Eight identical stubs per charging robot, 960 a year, each carry one bearing on the side of an aluminium cheek. Two form the arm's elbow; six carry rope pulleys.

Measure from the bearing's outer face, inward. The bearing has a 20 mm bore and is 14 mm wide, with an inner ring at least 28.6 mm across. Then come a 1 mm shim and the cheek, 14 mm thick with a 20 mm bore. Behind the cheek 10 mm is free. Outside the bearing there is a recess 40 mm across and 4.5 mm deep.

At the elbow a magnet holder 10 mm across sits on the axis, with its foot 2 mm inside the bearing's outer face. The stub must not turn in the cheek. It is fitted from the bearing's side.

A pulley loads it with 12 kN at the drives' limit and 21 kN when a brake slips, 9 mm from the cheek. The space is dry.

The stub is a short cantilever. At 21 kN and 9 mm the bending moment is 189 N m. On a 20 mm section that gives 189,000 / 785 = 240 MPa, which suits heat-treated 42CrMo4. It is turned in one setting so that seat, head and thread share an axis.

A head 25 mm across and 4 mm thick bears on the inner ring and stays 0.5 mm clear of the recess. The bearing seat is a full 20 mm; the length in the shim and cheek is 0.02 mm smaller, so it slides in easily.

An M20 × 1 thread behind the cheek takes a 6 mm locknut, which clamps ring, shim and cheek together. A relief 3 mm long lets the thread finish cleanly. The stub ends 7 mm behind the cheek.

The head has a 10.1 mm pocket, 6 mm deep, for the magnet holder. Two 3.2 mm holes take a pin spanner, which holds the stub while the nut is tightened.

The model, in CadQuery:

```python
"""Elbow axle. The bearing's outer face is z = 0, and z points outward, so the cheek lies at minus z."""

import cadquery as cq

ELBOW_AT = (-24, 811)
ELBOW_LEANS = (35, 10)
LEAD_IN = 0.5
FIT = 0.02
BEARINGS = {"6000": (10, 26, 8, 15.1), "6002": (15, 32, 9, 20.4), "6203": (17, 40, 12, 24.4), "6204": (20, 47, 14, 28.6), "6205": (25, 52, 15, 33.6),
            "NUP204": (20, 47, 14, 29.8)}  # bore, outside, width, inner ring
LOCKNUTS = {15: (25, 5, 1), 17: (28, 5, 1), 20: (32, 6, 1), 25: (38, 7, 1.5)}  # KM2 to KM5: outside, width, pitch
LANE_PITCH = 18
ELBOW = dict(at=ELBOW_AT, leans=ELBOW_LEANS, rollers=(47.5, 47.5), bearing="6204", r=32, caps=28, drum=35, buffer=20, range=(-10, 75), speed=10,
             lanes=(-LANE_PITCH / 2, LANE_PITCH / 2), gap=22)
INNER_CHEEK_T, SHIM_T, AXLE_HEAD, AXLE_RIM = 14, 1, 4, 2.5
HOLDER, HOLDER_SUNK, SPANNER_R = (10, 7.5), 6, 8  # an aluminium holder keeps the magnet off the steel: 48 mT at the sensor, which needs 35 to 70


def axle_sizes(joint):
    """Diameter, the lengths from under the head to the locknut and to the stub's end, and the thread's pitch."""
    d, _, width, _ = BEARINGS[joint["bearing"]]
    grip = width + SHIM_T + INNER_CHEEK_T
    return d, grip, grip + LOCKNUTS[d][1] + 1, LOCKNUTS[d][2]


joint = ELBOW

d, grip, length, pitch = axle_sizes(joint)
r, head, width = d / 2, d / 2 + AXLE_RIM, BEARINGS[joint["bearing"]][2]

result = (
    cq.Workplane("XZ")
    .polyline([(0, -length), (r - pitch, -length), (r, pitch - length), (r, 0.5 - grip), (r - pitch, 0.5 - grip), (r - pitch, 3.5 - grip), (r - FIT / 2, 3.5 - grip),
               (r - FIT / 2, -width), (r, -width), (r, 0), (head, 0), (head, AXLE_HEAD - LEAD_IN), (head - LEAD_IN, AXLE_HEAD), (0, AXLE_HEAD)])
    .close()
    .revolve(360, (0, 0, 0), (0, 1, 0))
    .faces(">Z").workplane(origin=(0, 0, 0))
    .hole(HOLDER[0] + 0.1, HOLDER_SUNK)
    .faces(">Z").workplane(origin=(0, 0, 0))
    .pushPoints([(-SPANNER_R, 0), (SPANNER_R, 0)])
    .hole(3.2, 3)
)
```
